An analyst closes and opens this nut by hand to lock a stirring shaft at its height. Measure from the top face of the spindle it screws onto. The spindle's M17x1 thread runs 14 mm down from there. A 3 mm relief follows, and from −17 mm down the spindle is plain and 17 mm across. A slit collet, 14 mm across, stands 5 mm proud and must be pushed down to grip the 9.5 mm rod that passes through. On the rod sits a knob, 20 mm in diameter, whose foot has to land on the nut at 38 mm: that is the shaft's depth stop. The knob widens to 26 mm from about 60 mm up.

The machine's cover is at −12 mm, with a 28 mm hole round the nut, and a pulley turns below −17.5 mm. The nut turns with the spindle, at up to 250 rpm. It will be wiped and splashed with dilute acid. We need 1,440 a year.

Fingers need length, so the nut is a sleeve 60 mm long and 25 mm across. It passes the 28 mm hole with 1.5 mm all round, and its foot stops 2.5 mm above the pulley.

Inside, from the foot up, come the M17x1 thread and a flat seat that pushes on the collet's end. As the collet closes, 2 mm of travel is still left for tightening, before the nut's foot meets the spindle's plain part at −17 mm. Above the seat a 10 mm bore clears the rod. At the top a socket, 20.4 mm wide and 7 deep, takes the knob's foot, and its floor is the depth stop at 38 mm.

Acetal suits this: it slides on the steel thread without grease, stands brief splashes of dilute acid and wipes clean. The thinnest wall, round the socket, is 2.3 mm. I turn it from rod, since a mould would need a core that unscrews. The outside is smooth, with a 1 mm chamfer at the top, so nothing catches dirt.

CAD program (build123d, mm):

```python
"""Sleeve nut. Its foot lies on z = 0, and the spindle's top face at z = 15."""

from build123d import *

TABLE_TOP = 290
HOLDER_FLOOR = 3
VESSEL_DEEP = 185
VESSEL_FLANGE_T = 4
VESSEL_RIM = TABLE_TOP + HOLDER_FLOOR + VESSEL_FLANGE_T
STROKE = 250
CHASSIS_Z = 575
HUB_LIP = 2
HUB_Z = CHASSIS_Z + 0.5
SPINDLE_L = 105.5
SPINDLE_FLANGE_T = 3
SPINDLE_THREAD = (17, 1, 14)
SPINDLE_Z = HUB_Z + HUB_LIP - SPINDLE_FLANGE_T
SPINDLE_TOP = SPINDLE_Z + SPINDLE_L
COLLET_PROUD = 5
SHAFT_D, SHAFT_L, WORKING_HEIGHT = 9.5, 212, 25
PADDLE_Z = VESSEL_RIM - VESSEL_DEEP + WORKING_HEIGHT + STROKE
ROD_D = SHAFT_D
ROD_L = 138
SLEEVE_D, SLEEVE_Z, SLEEVE_TOP = 25, 665, 725
KNOB_D = 20
KNOB_GRIP = 19
KNOB_Z = PADDLE_Z + SHAFT_L + ROD_L - KNOB_GRIP


def outline(points, plane=Plane.XY):
    """A closed sketch through the points; a third number rounds that corner."""
    with BuildSketch(plane) as sketch:
        with BuildLine():
            Polyline(*[p[:2] for p in points], close=True)
        make_face()
        for p in points:
            if len(p) > 2:
                fillet(sketch.vertices().sort_by_distance((*p[:2], 0))[0], p[2])
    return sketch.sketch


def spun(points, mode=Mode.ADD):
    """Revolves a half section of (radius, z) about z."""
    revolve(outline(points, Plane.XZ), Axis.Z, mode=mode)


r, top, thread = SLEEVE_D / 2, SLEEVE_TOP - SLEEVE_Z, SPINDLE_THREAD[0] / 2
seat, floor = SPINDLE_TOP + COLLET_PROUD - SLEEVE_Z, KNOB_Z - SLEEVE_Z
with BuildPart() as sleeve:
    spun([(thread, 0), (r - 0.5, 0), (r, 0.5), (r, top - 1), (r - 1, top), (KNOB_D / 2 + 0.2, top), (KNOB_D / 2 + 0.2, floor), (ROD_D / 2 + 0.25, floor), (ROD_D / 2 + 0.25, seat),
          (thread - 0.5, seat), (thread - 0.5, seat - 2.5), (thread, seat - 2.5)])

result = sleeve.part
```
